The lower half of a pressure regulator for pure nitrogen: 10.3 bar in, up to 6 bar out. Gas rises in the middle, passes a poppet and seat, spreads under a foil and leaves at the side.

Heights are from the mounting face.
- Base: ports of 4.6 mm at the centre and 7.75 mm to one side, each with a metal ring 7.2 mm across that needs a recess 0.6 mm deep. Four M4 screws on a 21.8 mm square, heads 7 mm wide, resting at 7 mm. Neighbours with feet 28.6 mm square stand on both sides, at 29 mm centres.
- Poppet: 5.9 mm guide, underside at 28.75 mm. Its spring, 5.7 mm outside, is 10.25 mm long there.
- Plastic seat: 8.06 mm × 2.5 mm, top at 34.8 mm, to be held for good.
- Foil: 20.8 mm across, rim clamped at 36 mm, free to flex inside 18.5 mm.
- Upper housing: female thread 22 × 1, lower end at 29 mm; it clamps the rim.
- No rubber or grease inside.
- Yearly need: 1,000.

Poppet, seat and foil must share one axis, so their bores, the rim and the thread are turned in one chucking from 316L bar. The square foot is milled and the whole electropolished.

The centre passage widens in steps: 4.6 mm, then 6 mm from 18.5 mm up, whose ledge carries the spring and whose wall guides the poppet, then an 8 mm pocket for the seat. A thin wall round the pocket stands 0.2 mm above the seat and is swaged inward over it.

Outlet gas collects in a chamber 18.5 mm wide and 2 mm deep. It returns through a 3.5 mm hole drilled 6.8 mm off centre, which clears both the poppet's well and the thread undercut, with at least 1.6 mm of steel on either side; beside the seat pocket 1 mm remains.

The neck's shoulder ends at 27.5 mm, 1.5 mm below the housing, so tightening loads only the rim. The foot is 11 mm high, with pockets that let the screw heads down to 7 mm.

The model, in CadQuery:

```python
"""Regulator body."""

from math import radians, tan
import cadquery as cq

DRILL_POINT = 140  # degrees
EDGE = 0.3
WIDTH = 28.6
FLANGE_H = 7
BOLT_SQUARE = 21.8
BOLT_HOLE = 4.4
PORT_STEP = 7.75
PORT_D = 4.6
LAND_D = 7.4
LAND_DEPTH = 0.6
SWAGE_WALL = 0.5
RISER_D = 3.5
RISER_FOOT = 2.5
SIDE_PORT_DEPTH = 5.5
PLINTH_H, POCKET_R = 11, 3.8
REG_NECK_Z, REG_LIP, REG_RIM_D, REG_CHAMBER_D, REG_CHAMBER_DEPTH = 27.5, 36, 20.8, 18.5, 2
REG_THREAD_D, REG_THREAD_PITCH, REG_THREAD_START, REG_THREAD_END = 22, 1, 29.5, 34
REG_SEAT_D = 8
REG_SEAT_Z = REG_LIP - 3.7
REG_SWAGE_SINK = 1
REG_RISER_X = 6.8
WELL_D = 6
WELL_Z = 18.5


def turned(*points):
    """A solid of revolution about z, from the (radius, height) points of its half section."""
    return cq.Workplane("XZ").polyline(points).close().revolve(360, (0, 0, 0), (0, 1, 0))


def drilled(d, depth):
    """A drilled hole going up from the origin, with its point."""
    point = d / 2 / tan(radians(DRILL_POINT / 2))
    return turned((0, 0), (d / 2, 0), (d / 2, depth), (0, depth + point))


def relief(d, pitch):
    return d - 1.6 * pitch  # DIN 76


def flange(height):
    """The square foot of a component, with pockets for the screw heads."""
    spacing = BOLT_SQUARE + WIDTH - 2 * POCKET_R
    pockets = (
        cq.Workplane("XY", origin=(0, 0, FLANGE_H))
        .rarray(spacing, spacing, 2, 2)
        .rect(WIDTH, WIDTH)
        .extrude(height)
        .edges("|Z")
        .fillet(POCKET_R)
    )
    return cq.Workplane("XY").box(WIDTH, WIDTH, height, centered=(True, True, False)).cut(pockets)


thread_r = REG_THREAD_D / 2
relief_r = relief(REG_THREAD_D, REG_THREAD_PITCH) / 2
rim_r = REG_RIM_D / 2
neck = turned(
    (0, 0),
    (thread_r, 0),
    (thread_r, REG_NECK_Z),
    (relief_r, REG_NECK_Z),
    (relief_r, REG_THREAD_START),
    (thread_r, REG_THREAD_START),
    (thread_r, REG_THREAD_END - EDGE),
    (thread_r - EDGE, REG_THREAD_END),
    (rim_r, REG_THREAD_END),
    (rim_r, REG_LIP),
    (0, REG_LIP),
)

# The room under a diaphragm, with the thin wall that is swaged onto the seat.
chamber_z = REG_LIP - REG_CHAMBER_DEPTH
swage_z = REG_LIP - REG_SWAGE_SINK
swage_r = REG_SEAT_D / 2 + SWAGE_WALL
chamber = turned(
    (0, 0),
    (PORT_D / 2, 0),
    (PORT_D / 2, WELL_Z),
    (WELL_D / 2, WELL_Z),
    (WELL_D / 2, REG_SEAT_Z),
    (REG_SEAT_D / 2, REG_SEAT_Z),
    (REG_SEAT_D / 2, swage_z),
    (swage_r, swage_z),
    (swage_r, chamber_z),
    (REG_CHAMBER_D / 2, chamber_z),
    (REG_CHAMBER_D / 2, REG_LIP),
    (0, REG_LIP),
)

# each bolt hole holds an M4 socket screw
bolt_holes = (
    cq.Workplane("XY")
    .rarray(BOLT_SQUARE, BOLT_SQUARE, 2, 2)
    .circle(BOLT_HOLE / 2)
    .extrude(FLANGE_H + EDGE)
)

# the counterbores of the C-seals
lands = (
    cq.Workplane("XY")
    .pushPoints([(0, 0), (PORT_STEP, 0)])
    .circle(LAND_D / 2)
    .extrude(LAND_DEPTH)
)

# the side port, led up to the chamber
side_port = drilled(PORT_D, SIDE_PORT_DEPTH).translate((PORT_STEP, 0, 0))
riser = (
    drilled(RISER_D, chamber_z - RISER_FOOT)
    .rotate((0, 0, 0), (1, 0, 0), 180)
    .translate((REG_RISER_X, 0, chamber_z))
)

result = (
    flange(PLINTH_H)
    .union(neck)
    .cut(chamber)
    .cut(bolt_holes)
    .cut(lands)
    .cut(side_port)
    .cut(riser)
)
```
